Two left-handed propellers a year need a hub that carries three brass blades on a stainless shaft in fresh water. The blades are 1.5 mm sheet with flat roots, set at 27 degrees to the plane of rotation, their middles 12.5 mm ahead of the hub's rear face. At that face the shaft is 8 mm and narrows at 20 degrees to the axis to a 5.96 mm seat. The seat ends 20.5 mm further on, followed by an M5 end with a 10 mm washer and a locknut tightened to 2 N m. A 2 mm cross pin, 14 mm long, stands 4.5 mm ahead of the rear face. Torque peaks at 0.5 N m and thrust is about 15 N.

Free-cutting brass suits this: it turns and reams cleanly, takes silver solder and doesn't rust. The hub is 18 mm in diameter and 23 mm long, so it stands past the end of the seat and the nut clamps the hub, not the shaft. The front tapers to 12 mm, still wider than the washer.

The 6 mm bore opens at the rear into the shaft's own 20 degree cone, which centres the hub. At 2 N m the nut pulls with about 2 kN, which holds the hub firmly on that cone.

A slot 2.5 mm wide and 6 mm deep straddles the pin and leaves 0.5 mm beyond it, so the hub seats on the cone and never on the pin.

Three slots, 1.6 mm wide and tilted 27 degrees for the left hand, take the blades with 0.1 mm for solder. Their floors lie 5.5 mm from the axis, 2.5 mm outside the bore.

The model, in FreeCAD:

```python
"""Left hub."""

import math
import FreeCAD as App
import Part
from FreeCAD import Vector

EDGE = 0.5  # chamfer on turned edges
BEARING_BORE = 6
TRACK_D = 8
CONE_ANGLE = 20
PIN_D = 2
PIN_Z = 26.5
PIN_PLAY = 0.5
HUB_Z, HUB_D, HUB_L, HUB_TIP_D, HUB_TAPER = 22, 18, 23, 12, 3.5
PIN_SLOT_W, BLADE_SLOT_W, BLADE_ROOT = 2.5, 1.6, 5.5
BLADES = 3
BLADE_Z = 12.5
BLADE_ANGLE = 27


def turned(profile):
    """A solid of revolution about z from (radius, z) points."""
    points = [Vector(r, 0, z) for r, z in profile]
    face = Part.Face(Part.makePolygon(points + points[:1]))
    return face.revolve(Vector(0, 0, 0), Vector(0, 0, 1), 360)


TRACK = TRACK_D / 2
HUB_CONE_L = (TRACK - BEARING_BORE / 2) / math.tan(math.radians(CONE_ANGLE))


def blade_places(hand):
    """hand is 1 for a left-handed propeller and -1 for a right-handed one."""
    tilt = App.Placement(Vector(0, 0, BLADE_Z), App.Rotation(Vector(1, 0, 0), -hand * BLADE_ANGLE))
    return [
        App.Placement(Vector(0, 0, 0), App.Rotation(Vector(0, 0, 1), 360 * k / BLADES)) * tilt
        for k in range(BLADES)
    ]


PIN_SLOT_D = PIN_Z + PIN_D / 2 + PIN_PLAY - HUB_Z
HUB_OUTLINE = [(HUB_D / 2 - EDGE, 0), (HUB_D / 2, EDGE), (HUB_D / 2, HUB_L - HUB_TAPER), (HUB_TIP_D / 2, HUB_L)]
HUB_CONE = [(BEARING_BORE / 2, HUB_CONE_L), (TRACK, 0)]
hand = 1

piece = turned([*HUB_OUTLINE, (BEARING_BORE / 2, HUB_L), *HUB_CONE])
pin_slot = Part.makeBox(2 * HUB_D, PIN_SLOT_W, PIN_SLOT_D, Vector(-HUB_D, -PIN_SLOT_W / 2, 0))
piece = piece.cut(pin_slot)
blade_slot = Part.makeBox(HUB_D, 2 * HUB_D, BLADE_SLOT_W, Vector(BLADE_ROOT, -HUB_D, -BLADE_SLOT_W / 2))
for place in blade_places(hand):
    piece = piece.cut(blade_slot.transformed(place.toMatrix()))

result = piece.removeSplitter()
Part.show(result)
```
